The tank lid of a floor-cleaning robot swings up about a rear hinge and must stop at 100 degrees, just past upright, so that it stays open by itself. A stay on each side does this.

- Datum: the hinge axis, with the lid shut. The lid's pin lies 95 mm forward and 2.5 mm below it; the frame's pin lies 92 mm forward and 28.5 mm below.
- The lid's pin turns in a lug of the lid and ends in an M4 thread, 4 mm long, for the stay. The lug's middle lies 4.2 mm from the start of the thread.
- The frame's pin is a 5 mm shoulder with an 8 mm head. Between the frame wall and that head there are 4.9 mm.
- Shut, the lid must rest on its own pads and not on the stay.
- Load: 150 N along the stay, if somebody pushes the open lid back and one stay takes it all.
- Damp air; 4,000 a year.

The pins are 26.2 mm apart with the lid shut and 162.0 mm apart at 100 degrees. A single flat link can cover that if it slides on the frame's pin, so I give it one long slot and no joint.

The slot's far end meets the 5 mm pin exactly at 162.0 mm and is the stop. Its near end lies 3 mm beyond the shut position, which leaves the lid free to settle on its pads. The slot is 5.3 mm wide in a 13.6 mm strip, so each side keeps 4.15 mm. The weakest place is the eye, where the strip narrows to 10 mm round the M4 thread. The straight pull gives 150/(6 × 4) = 6 MPa there. But the lid pulls from one side, 4.2 + 2 = 6.2 mm off the strip's middle, and that bends the eye: 150 × 6.2/(6 × 4²/6) = 58 MPa. Together that is 64 MPa, under a quarter of the 270 MPa that plain galvanised sheet (DX51D) bears at the least, so the eye holds.

Thickness comes from the thread: 4 mm gives the M4 pin its full length, and still leaves 0.9 mm of play under the other pin's head. The stay is laser-cut from galvanised sheet, then drilled and tapped, with no bends and no special tool.

The part in build123d (millimetres):

```python
"""Lid stay, flat on z = 0: the lid's pin is at the origin, and the slot runs along +x.

The places of the hinge and the pins are the robot's own: y to the rear, z up from the floor.
"""

import math
from build123d import *

HINGE_Y, HINGE_Z, LID_OPEN = 180, 568.5, 100
STAY_EYE, STAY_POST, STAY_T, STAY_W, STAY_PIN = (85, 566), (88, 540), 4, 13.6, 5  # (y, z) of each lid stay's pin in the lid and in the side wall
CUT = Mode.SUBTRACT


def radius_of(corner):
    return corner[2] if len(corner) > 2 else 0


def sketch(plane, corners):
    """A closed outline through corners (u, v), or (u, v, radius) where they are rounded."""
    points, ends = [Vector(c[0], c[1]) for c in corners], []
    for k, p in enumerate(points):
        a, b, r = (points[k - 1] - p).normalized(), (points[(k + 1) % len(points)] - p).normalized(), radius_of(corners[k])
        half = math.acos(max(-1, min(1, a.dot(b)))) / 2
        ends.append((p + a * r / math.tan(half), p + (a + b).normalized() * (r / math.sin(half) - r), p + b * r / math.tan(half)) if r else (p,))
    edges = []
    for here, after in zip(ends, ends[1:] + ends[:1]):
        if len(here) == 3:
            edges.append(Edge.make_three_point_arc(*map(plane.from_local_coords, here)))
        if (after[0] - here[-1]).length > 1e-6:
            edges.append(Edge.make_line(plane.from_local_coords(here[-1]), plane.from_local_coords(after[0])))
    return Face(Wire(edges))


def stay_reach(angle):
    """The distance between a stay's two pins, with the lid so far open."""
    hinge_at = Vector(HINGE_Y, HINGE_Z)
    return (hinge_at + (Vector(*STAY_EYE) - hinge_at).rotate(Axis.Z, -angle) - Vector(*STAY_POST)).length


start, end, half = stay_reach(0) - 3, stay_reach(LID_OPEN) - 0.15, STAY_W / 2
with BuildPart() as stay:
    with BuildSketch():
        add(sketch(Plane.XY, [(-5, -4.6, 4.6), (18, -half), (end + half + 1, -half, 6), (end + half + 1, half, 6), (18, half), (-5, 4.6, 4.6)]))
        Circle(2, mode=CUT)
        with Locations(((start + end) / 2, 0)):
            SlotCenterToCenter(end - start, STAY_PIN + 0.3, mode=CUT)
    extrude(amount=STAY_T)

result = stay.part
```
